Each tooth of a motor's stator is wound with its own coil of 1.25 mm enamelled wire, and the coil must be insulated from the iron along both flanks at 380 V. The tooth is 15 mm wide and 176 mm long, with slots open from 54.5 to 73 mm off the motor's axis along the tooth; the slot's middle plane lies 15° from the tooth's centreline and holds a 1 mm thick separator. The coil is wound while the stator is opened out, so the slot can be reached from the side, and is then soaked in resin; it runs at about 140 °C. The yearly need is 57,600, two for each tooth.

The coil needs every bit of the slot, so the insulation is a 0.25 mm film. Polyester alone would age at 140 °C; laminated between aramid paper, it is rated to class F, 155 °C. A rectangle from a steel-rule die is folded four times over a hot former, with 0.5 mm inside the bends, which suits 57,600 a year without a costly tool.

The section follows the shoe, the flank and the slot's floor. It ends in two flaps, about 4 mm long, that are laid over the finished coil on the separator's side. The liner is 180 mm long and stands 2 mm out of the iron at each end. Flaps and overhang lengthen the path that a creeping current would take from wire to iron.

CAD program (FreeCAD, mm):

```python
"""Slot liner. Lines one side of a tooth; its two flaps are laid over the coil when that is wound."""

import math
import FreeCAD as App
import Part
from FreeCAD import Vector


def corners(outline):
    """The outline with its corners rounded: each is its one point, or the start, middle and end of its arc."""
    path = []
    for k, (x, y, *edge) in enumerate(outline):
        here = Vector(x, y, 0)
        if not edge:
            path.append((here,))
            continue
        back, ahead = ((Vector(*outline[i % len(outline)][:2], 0) - here).normalize() for i in (k - 1, k + 1))
        radius, half = edge[0], back.getAngle(ahead) / 2
        size = radius / math.tan(half)
        middle = here + (back + ahead).normalize() * (radius / math.sin(half) - radius)
        path.append((here + back * size, middle, here + ahead * size))
    return path


def drawn(outline):
    """The face inside a closed outline of (x, y) or (x, y, radius) corners."""
    path = corners(outline)
    edges = []
    for last, corner in zip(path[-1:] + path, path):
        edges.append(Part.LineSegment(last[-1], corner[0]).toShape())
        if len(corner) == 3:
            edges.append(Part.Arc(*corner).toShape())
    return Part.Face(Part.Wire(edges))


SLOTS = 12
SHEET_T, SHEETS = 0.5, 352
STACK_L = SHEET_T * SHEETS
TOOTH_W = 15
SHOE_AT = 54.5
SLOT_FLOOR = 73
LINER_T, LINER_BEND, LINER_FLAP, LINER_OVERHANG = 0.25, 0.5, 4, 2  # flaps and overhang give the wire its creepage to the iron
LINER_L = STACK_L + 2 * LINER_OVERHANG
WEDGE_WEB = 1


def beside_middle(x, off):
    """The point at this X that lies off the middle of the slot, toward the tooth on +X."""
    return x, x * math.tan(math.pi / SLOTS) - off / math.cos(math.pi / SLOTS)


def liner_side(depth):
    """The line of a slot liner's section that lies so deep under its outer face."""
    inset, bend = 0.01 + depth, LINER_BEND + LINER_T - depth
    shoe, floor, flank, off = SHOE_AT + inset, SLOT_FLOOR - inset, TOOTH_W / 2 + inset, WEDGE_WEB / 2 + inset
    lean = off * math.sin(math.pi / SLOTS)
    return [beside_middle(SHOE_AT + LINER_FLAP + lean, off), (*beside_middle(shoe, off), bend), (shoe, flank, bend), (floor, flank, bend),
            (*beside_middle(floor, off), bend), beside_middle(SLOT_FLOOR - LINER_FLAP + lean, off)]


liner = drawn(liner_side(0) + liner_side(LINER_T)[::-1]).extrude(Vector(0, 0, LINER_L))

result = liner
Part.show(result)
```
